A delivery drone needs 800 blades a year for its anticlockwise rotors, seen from above. Two blades make a propeller of 559 mm diameter and 178 mm pitch, which must lift 3.55 kg at 4,400 rpm and 6.1 kg at 5,800. Each swings 90 degrees either way on a pivot 22.5 mm from the rotor's axis. The pivot has a bronze bush, 9 mm across and 6 mm long with 0.6 mm chamfers, that the blade must hold. The hub's plates and washers leave 6 mm for the blade and 0.25 mm of play, which a curved spring takes up, and its centre block begins 11.5 mm from the pivot. The blade pulls outward with about 1.3 kN at full speed. It flies in rain and is a wearing part.

Eight hundred alike, twisted and thin, is work for a mould. PA6-GF30 is stiff and tough enough, and it flows round the bush and over its chamfers, which lock it in.

The eye decides the strength. At 11 mm radius it clears the hub's block by 0.5 mm through the whole swing. Beside the bush 2 x 6.5 x 6 = 78 mm² remain, so 1.3 kN gives 17 MPa on average, and about three times that at the hole's edge.

From the flat 6 mm eye the neck turns into the aerofoil, which reaches its full twist at 100 mm radius. Beyond that each section follows the 178 mm pitch, with 3 % camber.

Chord falls from 40.5 mm at 100 mm radius to 17.5 mm at the tip, and thickness from 3.5 to 1.4 mm. That keeps mass near the pivot, where it pulls least. Edges stay 0.8 mm thick, so the mould fills and they don't chip at once.

The model, in CadQuery:

```python
"""Blade CCW. 22 x 7 inch, for a rotor that turns anticlockwise seen from above. The pivot is the origin; at full speed the eye bears 1.3 kN, or 50 MPa at its edge."""

import math
import cadquery as cq

PROP_R, PROP_PITCH, PIVOT_R = 279.5, 178, 22.5
BLADE_T = 6
BLADE_ROOT_R = 11
BLADE_EDGE = 0.8
BLADE_BUSH_D = 9
BLADE_NECK = [(36, BLADE_ROOT_R, -BLADE_ROOT_R, BLADE_T, 0), (48, 14, -19, 5, 0.55), (61, 16, -27, 4, 0.85)]
BLADE_SPAN = [BLADE_NECK[-1], (100, 18.5, -22, 3.5, 1), (142, 19, -17.5, 3, 1), (184, 18, -14, 2.6, 1),
              (226, 16, -11.5, 2.2, 1), (268, 12.5, -10.5, 1.7, 1)]
BLADE_TIP = [BLADE_SPAN[-1], (PROP_R, 7.5, -10, 1.4, 1)]
CAMBER = 0.03


def camber_line(row, t):
    """The point at share t of the chord, from the leading edge."""
    r, lead, trail, _, twist = row
    y = lead + (trail - lead) * t
    return cq.Vector(r - PIVOT_R, y, twist * (y * PROP_PITCH / (2 * math.pi * r) + 4 * CAMBER * (lead - trail) * t * (1 - t)))


def aerofoil(row):
    chord, shape = (0, 0.1, 0.3, 0.55, 0.8, 1), (0, 0.68, 1, 0.82, 0.42, 0)
    edge = BLADE_EDGE if row[4] else row[3]
    upper, lower = ([camber_line(row, t) + cq.Vector(0, 0, side * (edge + (row[3] - edge) * k) / 2) for t, k in zip(chord, shape)] for side in (1, -1))
    return cq.Wire.assembleEdges([
        cq.Edge.makeSpline(upper, parameters=chord),
        cq.Edge.makeLine(upper[-1], lower[-1]),
        cq.Edge.makeSpline(lower[::-1], parameters=[1 - t for t in chord[::-1]]),
        cq.Edge.makeLine(lower[0], upper[0]),
    ])


neck = BLADE_NECK[0][0] - PIVOT_R
bush = cq.Workplane("XY").cylinder(BLADE_T, BLADE_BUSH_D / 2).faces("|Z").edges().chamfer(0.6)

result = (
    cq.Workplane("XY")
    .moveTo(0, BLADE_ROOT_R)
    .lineTo(neck, BLADE_ROOT_R)
    .lineTo(neck, -BLADE_ROOT_R)
    .lineTo(0, -BLADE_ROOT_R)
    .threePointArc((-BLADE_ROOT_R, 0), (0, BLADE_ROOT_R))
    .close()
    .extrude(BLADE_T / 2, both=True)
    .cut(bush)
    .union(cq.Workplane(obj=cq.Solid.makeLoft([aerofoil(row) for row in BLADE_NECK], True)))
    .union(cq.Workplane(obj=cq.Solid.makeLoft([aerofoil(row) for row in BLADE_SPAN])))
    .union(cq.Workplane(obj=cq.Solid.makeLoft([aerofoil(row) for row in BLADE_TIP], True)))
)
```
